Please design the driving half of an overload clutch, for a toy tail that people will grab. It is a gear wheel fast on a 2 mm knurled shaft, turning at 295 rpm. Measure heights from the gearbox floor.

- Drive comes from a 12-tooth acetal pinion, module 0.5, 20°, profile shift +0.3, five times faster, 17.9 mm away. Its teeth span heights 5.8 to 11.5. A 30 mm pulley on the same axis lies below them, up to 5.8.
- The output pinion turns freely on our shaft. Its 5 mm hub rests on the wheel at height 10.5. Round the hub, four ramped teeth hang down between radii 2.8 and 4.4, 0.6 high, with flanks 18° to the face. A spring presses with 22 N, or 26 N as the teeth ride over.
- The shaft's lower bearing ends at height 4.

The clutch must carry 27 N mm and slip before 150. Greased. Yearly need: 20,000.

Five to one on 12 teeth gives 60. A profile shift of -0.3 answers the pinion's +0.3. The toothed rim stands between heights 7 and 10.5, which clears the pulley below by 1.2 mm and stays within the pinion's length.

Four ramped teeth on the top face match the output pinion's. Their flanks run radially at every height, so they ride on their whole 1.6 mm of width and not on corners. The ramps give 26 × 3.6 / tan(72° - 8.5°) = 47 N mm greased. Friction in the output pinion brings that to about 56, and to about 118 without grease. Both lie between 27 and 150.

PA6 is tough enough for teeth that click over, and it pairs with the acetal pinions. A recess from below leaves a 1.5 mm web behind the rim. The hub runs down to height 4.2, beside the pulley, which gives the press fit 6.0 mm of length on the shaft, above a lead-in of 0.3 mm.

CAD program (FreeCAD, mm):

```python
"""Clutch wheel."""

import math
import FreeCAD as App
import Part
from FreeCAD import Vector

DRAFT = 1
RIB_DRAFT = 0.6


def polar(centre, radius, angle):
    return Vector(centre[0] + radius * math.cos(math.radians(angle)), centre[1] + radius * math.sin(math.radians(angle)), 0)


def post(at, d, tip, root, draft=RIB_DRAFT):
    """A drafted round post or core pin: d across at its tip, wider at its root."""
    grow = abs(root - tip) * math.tan(math.radians(draft))
    return Part.makeCone(d / 2, d / 2 + grow, abs(root - tip), Vector(*at, tip), Vector(0, 0, root - tip))


def rod(at, d, z0, z1):
    return Part.makeCylinder(d / 2, z1 - z0, Vector(*at, z0))


def lead_in(at, d, mouth, way, size=0.3):
    """The chamfer at a bore's mouth; the bore runs from there up (1) or down (-1)."""
    return Part.makeCone(d / 2 + size, d / 2 - 0.1, size + 0.1, Vector(*at, mouth), Vector(0, 0, way))


FIRST_MODULE = 0.5
PRESSURE = 20
SHIFT = 0.3
DEDENDUM = 1.35
FIRST_WHEEL = 60
PINION_THIN, WHEEL_THIN = 0.05, 0.15  # backlash taken off the teeth
FIRST_ANGLE = 200
SHAFT = 2
PRESS = 0.06  # the hub also grips the shaft's knurl, which stands 0.15 to 0.2 over the shaft's diameter; the bore is drawn plain
BELT_Z = 4
WHEEL_Z, WHEEL_TOP, WEB = 7, 10.5, 1.5
DOGS, DOG_HIGH, DOG_FLANK, DOG_IN, DOG_OUT = 4, 0.6, 72, 2.8, 4.4  # face teeth of the clutch; their flanks from the axis, halfway out
DOG_MIDDLE = (DOG_IN + DOG_OUT) / 2


def gear_outline(module, teeth, shift, turn):
    """Involute teeth, with parallel feet below the base circle; one points toward turn."""
    pitch, angle = module * teeth / 2, math.radians(PRESSURE)
    base, tip, root = pitch * math.cos(angle), pitch + module * (1 + shift), pitch - module * (DEDENDUM - shift)
    thick = module * (math.pi / 2 + 2 * shift * math.tan(angle)) - (PINION_THIN if shift > 0 else WHEEL_THIN)
    half, start = thick / (2 * pitch) + math.tan(angle) - angle, max(base, root)
    flank = [(r, math.degrees(half - math.tan(math.acos(base / r)) + math.acos(base / r))) for r in (start, (start + tip) / 2, tip)]
    foot = math.degrees(math.asin(start * math.sin(math.radians(flank[0][1])) / root))
    edges = []
    for k in range(teeth):
        middle = turn + 360 * k / teeth
        rise, fall = [[polar((0, 0), r, middle + side * a) for r, a in flank] for side in (-1, 1)]
        feet = [polar((0, 0), root, middle + a) for a in (-foot, foot, 360 / teeth - foot)]
        if start > root:
            edges.append(Part.LineSegment(feet[0], rise[0]))
        edges.append(Part.Arc(*rise))
        edges.append(Part.LineSegment(rise[2], fall[2]))
        edges.append(Part.Arc(*fall[::-1]))
        if start > root:
            edges.append(Part.LineSegment(fall[0], feet[1]))
        edges.append(Part.LineSegment(feet[1], feet[2]))
    return Part.Face(Part.Wire([e.toShape() for e in edges]))


def dogs(root, way, turn):
    """A ring of ramped face teeth that stand up (1) or hang down (-1) from root. Their flanks run radially at every height, so that they ride on their whole width."""
    profiles = []
    for r in (DOG_IN, DOG_OUT):
        half, ramp = r * math.tan(math.pi / DOGS / 2), r / DOG_MIDDLE * DOG_HIGH * math.tan(math.radians(DOG_FLANK)) / 2
        corners = [(-half - ramp, root), (half + ramp, root), (half - ramp, root + way * DOG_HIGH), (-half + ramp, root + way * DOG_HIGH)]
        profiles.append(Part.makePolygon([Vector(r, y, z) for y, z in corners + corners[:1]]))
    tooth = Part.makeLoft(profiles, True, True)
    return [tooth.rotated(Vector(0, 0, 0), Vector(0, 0, 1), turn + 360 * k / DOGS) for k in range(DOGS)]


outline = gear_outline(FIRST_MODULE, FIRST_WHEEL, -SHIFT, FIRST_ANGLE + 180 / FIRST_WHEEL)
wheel = outline.translated(Vector(0, 0, WHEEL_Z)).extrude(Vector(0, 0, WHEEL_TOP - WHEEL_Z))
wheel = wheel.cut(post((0, 0), FIRST_MODULE * FIRST_WHEEL - 5, WHEEL_TOP - WEB, WHEEL_Z, DRAFT))
wheel = wheel.fuse(post((0, 0), 4.6, BELT_Z + 0.2, WHEEL_TOP)).removeSplitter()
wheel = wheel.fuse(dogs(WHEEL_TOP, 1, 0)).removeSplitter()
wheel = wheel.cut([rod((0, 0), SHAFT - PRESS, 0, 20), lead_in((0, 0), SHAFT, BELT_Z + 0.2, 1)])

result = wheel
Part.show(result)
```
